- The sleeve adapts a gear's input hub to a thinner motor shaft, and passes the gear's axial thrust to a ball bearing.
- Datum: bearing underside z = 0, up toward the motor.
- Motor shaft: 4 mm, with a flat toward −y, passing right through.
- Bearing inner ring: bore 8, outside 10.4, from z = 0 to 4.
- Under the ring lies a shim, 6 × 12 × 0.3 mm, and under that the hub, bored 6 mm and 17 mm deep.
- An M3 set screw in the hub, at z = −2.8 from −y, must reach the shaft's flat.
- Above the ring: a 13 mm bore, and the end of the motor's pilot at z = 5.2.
- Thrust 40 N either way, 7,500 rpm, greased.
- Hub, shaft and bearing must run true to about 0.01 mm.
- Quantity: 3 a year.

Three diameters must be coaxial, so tail, journal and bore are turned in one chucking from 303 stainless, and the piece is parted off at its head.

The tail is 5.99 mm for a close slip in the hub and leaves a wall of 1 mm round the shaft. It is 8 mm long, so it reaches well past the set screw. A 3.4 mm hole through one wall lets that screw onto the shaft's flat, which locks shaft, sleeve and hub together.

The journal is 8.005 mm, a light press in the ring. It starts 0.1 mm above the ring's underside, so the shim bears on the ring and not on the sleeve. The head, 10 mm across and 0.8 mm thick, stays within the inner ring's 10.4 mm and clears the motor by 0.4 mm. Thrust of 40 N shears it over π × 8 × 0.8 = 20 mm², only 2 MPa.

The model, in build123d:

```python
"""Input sleeve. Fills the wave generator's bore down to the motor's shaft; the set screw passes its wall, and clamps shaft, sleeve and hub together."""

from build123d import *

CLEAR = {2.5: 2.9, 3: 3.4, 4: 4.5, 5: 5.5, 6: 6.6}
SMALL_LEAD_IN = 0.3
HOUSING_Z = 121
PLUG_Z = 6.5
SHAFT_D = 4
INPUT_BORE = 8
INPUT_W = 4
SLEEVE_HEAD_D, SLEEVE_HEAD_T, SLEEVE_TAIL_L, SLEEVE_PRESS, SLEEVE_SHORT = 10, 0.8, 8, 0.005, 0.1  # its journal is shorter than the inner ring
INPUT_SHIM_T = 0.3
WAVE_HUB_H = 9
WAVE_BORE = 6
CLOSE_SLIP = 0.01  # comes off the tail's diameter, for a close slip in the hub
INPUT_Z = HOUSING_Z + WAVE_HUB_H + INPUT_SHIM_T
SLEEVE_SCREW_Z = HOUSING_Z + PLUG_Z - INPUT_Z


def sleeve_profile():
    """Diameters and heights from the input bearing's underside: the tail in the wave generator, the journal, and the head."""
    tail, journal = WAVE_BORE - CLOSE_SLIP, INPUT_BORE + SLEEVE_PRESS
    return [(tail - 2 * SMALL_LEAD_IN, -SLEEVE_TAIL_L), (tail, SMALL_LEAD_IN - SLEEVE_TAIL_L), (tail, SLEEVE_SHORT), (journal - 2 * SMALL_LEAD_IN, SLEEVE_SHORT),
            (journal, SLEEVE_SHORT + SMALL_LEAD_IN), (journal, INPUT_W), (SLEEVE_HEAD_D, INPUT_W), (SLEEVE_HEAD_D, INPUT_W + SLEEVE_HEAD_T)]


with BuildPart() as sleeve:
    with BuildSketch(Plane.XZ):
        Polygon((SHAFT_D / 2, -SLEEVE_TAIL_L), *[(d / 2, z) for d, z in sleeve_profile()], (SHAFT_D / 2, INPUT_W + SLEEVE_HEAD_T), align=None)
    revolve(axis=Axis.Z)
    with BuildSketch(Plane.XZ):
        with Locations((0, SLEEVE_SCREW_Z)):
            Circle(CLEAR[3] / 2)
    extrude(amount=WAVE_BORE, mode=Mode.SUBTRACT)

result = sleeve.part
```
